Three gearheads with their motors sit in a robot's elbow and drive shafts in the forearm. One part must carry them and close the elbow's pressurised room toward the forearm. Datum: forearm axis, on the forearm's joint face; z toward the elbow.

- It is clamped between two flanges about 240 mm wide (x) and 220 mm high (y, from −104 to 118 at the elbow). M10 screws pass at (±105, ±84) and (±105, ±52), locating pins of 8 mm at (±106, 20).
- Gearheads at (±47.7, 47.7) and (−47.7, −47.7): 40 mm pilot, 3 mm long; four M5 threads, 10 mm deep, on a 52 mm circle; 17 mm hub.
- A 48 mm coupling begins 15 mm from each gearhead's seat, on the forearm side.
- Loads: 70 N m from each gearhead; 2,450 N m bending across the joint.
- 400 a year.

The couplings begin 15 mm from the gearheads' seats, so a flat plate 14 mm thick just clears them by 1 mm. Screw heads can't stand in that gap. The twelve M5 screws therefore go in from the forearm side and are sunk 6 mm, which leaves 8 mm under their heads.

Each gearhead has a 40 mm pilot bore 4 mm deep and a 22 mm hole for its hub. The rest of the plate stays solid, so with sealant on the faces it closes the pressurised room.

Bending puts 2,450 / (4 × 0.21) = 2.9 kN on each M10 screw, far below its preload, and the plate is only squeezed. The two 8 mm pin holes are reamed right through, so both flanges line up on the same holes.

6061-T6 plate is light and machines cleanly. Milling suits a piece whose value lies in the positions of its bores. It is tumbled, and painted on its rim only: paint would spoil the fits of pilots and pins and creep under the screws' preload, so both faces and all bores stay bare.

CAD program (CadQuery, mm):

```python
"""Bulkhead."""

import math
import cadquery as cq

CLEAR = {3: 3.4, 4: 4.5, 5: 5.5, 6: 6.6, 8: 9, 10: 11, 12: 13.5, 16: 17.5, 20: 24}


def polar(r, angle):
    return r * math.cos(math.radians(angle)), r * math.sin(math.radians(angle))


def circle_of(r, count, start=None, about=(0, 0)):
    """Evenly spaced places, which straddle the x axis unless a start angle is given."""
    first = 180 / count if start is None else start
    return [tuple(c + p for c, p in zip(about, polar(r, first + 360 * k / count))) for k in range(count)]


def four(x, y, about=(0, 0)):
    return [(about[0] + i * x, about[1] + j * y) for i, j in ((1, 1), (-1, 1), (-1, -1), (1, -1))]


GEARHEAD_PILOT = 40
GEARHEAD_CIRCLE = 52
ELBOW_BACK = -104
BULKHEAD_T = 14
ROOT_SCREWS, ROOT_DOWELS = [*four(105, 84), *four(105, 52)], [(106, 20), (-106, 20)]
RING_MODULE, RING_TEETH, PINION_TEETH = 1.5, 72, 18
SHAFT_R = RING_MODULE * (RING_TEETH + PINION_TEETH) / 2
SHAFTS = {"J4": 45, "J5": 135, "J6": 225}

SHAFT_SPOTS = [polar(SHAFT_R, angle) for angle in SHAFTS.values()]
GEARHEAD_SCREWS = [spot for about in SHAFT_SPOTS for spot in circle_of(GEARHEAD_CIRCLE / 2, 4, 0, about)]

# plate with the gearhead pilots and shaft holes
plate = (
    cq.Workplane("XY", origin=(0, ELBOW_BACK, 0))
    .box(240, 118 - ELBOW_BACK, BULKHEAD_T, centered=(True, False, False))
    .faces(">Z").workplane(origin=(0, 0, BULKHEAD_T))
    .pushPoints(SHAFT_SPOTS).cboreHole(22, GEARHEAD_PILOT, 4)
    .faces(">Z").edges("%CIRCLE").chamfer(0.5)
)

# corners
plate = plate.edges("|Z and <Y").fillet(22).edges("|Z and >Y").fillet(6)

# screw and dowel holes
plate = (
    plate.faces(">Z").workplane(origin=(0, 0, BULKHEAD_T))
    .pushPoints(ROOT_SCREWS).hole(CLEAR[10])
    .pushPoints(ROOT_DOWELS).hole(8)
    .pushPoints(GEARHEAD_SCREWS).hole(CLEAR[5])
)

# counterbores for the gearhead screws, from below
counterbores = cq.Workplane("XY").pushPoints(GEARHEAD_SCREWS).circle(9.5 / 2).extrude(6)

result = plate.cut(counterbores)
```
